- Takes spray liquid from a drone's tank, strains it and feeds two pumps, 12 L/min each.
- Datum: the tank outlet's axis, y aft, mm.
- Above: an outlet spigot 27.9 mm across and 12 long, with an O-ring. Two M5 bosses at (±26, 28), level with the spigot's shoulder.
- Pumps plug in from left and right on one cross axis. Each has a 27.9 x 12 mm spigot with an O-ring, a 58 mm body, and four M4 screws on a 49 mm circle, at 45° to the level.
- Strainer: a thimble 26 mm across and 56 long behind its cap, with a 19.9 mm neck. The cap has an M36 x 1.5 thread 12 long, and is opened by hand from the front.
- Opening the cap should drain the tank and flush the mesh.
- Ground clearance is short: keep it under 65 mm high.
- Crop chemicals, 0 to 40 °C. 400 a year.

Three sealed spigots and a strainer meet here, so bores matter more than outside shape. For 400 a year I machine a plain acetal block, 66 x 116 x 55 mm, instead of paying for a mould with cores on four sides. Acetal takes a smooth bore and a thread, and doesn't rust.

The strainer's room is bored from the front, 34.5 mm wide. That leaves about 4 mm round the mesh, and its mouth takes the cap's thread. Liquid drops from the tank into this room and passes the mesh from outside. Dirt stays outside the mesh, and opening the cap washes it out.

Behind the strainer's seat a 20 mm bore leads to the pumps' cross bore at y 56. At 24 L/min the liquid moves there at 1.3 m/s.

Each gland is a plain 28 mm bore with a 1.5 mm lead-in at 30°, so the O-rings slide in uncut. The pumps' M4 holes are blind, and the two M5 holes pass beside the strainer's room with 6 mm of wall.

The model, in CadQuery:

```python
"""Outlet tee."""

import math
import cadquery as cq

SIDES = (1, -1)
PITCH = 0.7  # ISO coarse thread, M4
FINE_PITCH = 1.5
CLEAR = 5.5
MANIFOLD, MANIFOLD_Y, MANIFOLD_BORE, MANIFOLD_SCREWS, PUMP_Y = (66, 55), (-32, 84), 20, [(-26, 28), (26, 28)], 56
DRAIN_THREAD = 36
DRAIN_LENGTH = 12
STRAINER_SEAT = 36
GLAND_D = 28
GLAND_LEAD = 1.5
SPIGOT_LENGTH = 12
PUMP_PCD = 49
PUMP_SCREW = 4


def tan(degrees):
    return math.tan(math.radians(degrees))


def bore(at, along, half):
    """A turned cutter that enters at a point; half lists its (radius, depth) corners."""
    tool = cq.Workplane("XZ").polyline([(0, 0), *half]).close().revolve(360, (0, 0, 0), (0, 1, 0))
    return cq.Workplane(obj=tool.val().moved(cq.Plane(origin=at, normal=along).location))


def gland(at, along, depth):
    r = GLAND_D / 2
    return bore(at, along, [(r + GLAND_LEAD * tan(30), 0), (r, GLAND_LEAD), (r, depth), (0, depth)])


def blind_tap(at, along, d, depth):
    """A blind thread is drilled three pitches deeper, and ends in the drill's point."""
    r, end = d / 2 - PITCH / 2, depth + 3 * PITCH
    return bore(at, along, [(d / 2, 0), (d / 2, depth), (r, depth), (r, end), (0, end + r / tan(59))])


def make_outlet_tee():
    """Origin under the tank's outlet. The liquid passes the strainer from outside, so the cap at the front drains the tank and flushes the mesh."""
    width, height = MANIFOLD
    front, back = MANIFOLD_Y
    body = cq.Workplane("XZ", origin=(0, front, 0)).rect(width, height).extrude(front - back)

    # drain thread, strainer room and the blind bore to the pumps
    thread_r, room_r, bore_r = DRAIN_THREAD / 2, (DRAIN_THREAD - FINE_PITCH) / 2, MANIFOLD_BORE / 2
    thread_end, room_end, bore_end = DRAIN_LENGTH + 2.5, STRAINER_SEAT - front, PUMP_Y - front
    body = body.cut(bore((0, front, 0), (0, 1, 0), [
        (thread_r, 0), (thread_r, thread_end),
        (room_r, thread_end), (room_r, room_end),
        (bore_r, room_end), (bore_r, bore_end),
        (0, bore_end + bore_r / tan(59)),
    ]))

    # tank outlet and mounting screws
    body = body.cut(gland((0, 0, height / 2), (0, 0, -1), 20))
    body = body.cut(cq.Workplane("XY").pushPoints(MANIFOLD_SCREWS).circle(CLEAR / 2).extrude(height / 2, both=True))

    # pump ports
    body = body.cut(cq.Workplane("YZ", origin=(0, PUMP_Y, 0)).circle(bore_r).extrude(width / 2, both=True))
    screw = PUMP_PCD / 2 * math.cos(math.radians(45))
    for side in SIDES:
        x, inward = side * width / 2, (-side, 0, 0)
        body = body.cut(gland((x, PUMP_Y, 0), inward, SPIGOT_LENGTH + 1))
        for dy in (screw, -screw):
            for z in (screw, -screw):
                body = body.cut(blind_tap((x, PUMP_Y + dy, z), inward, PUMP_SCREW, 10.5))
    return body


result = make_outlet_tee()
```
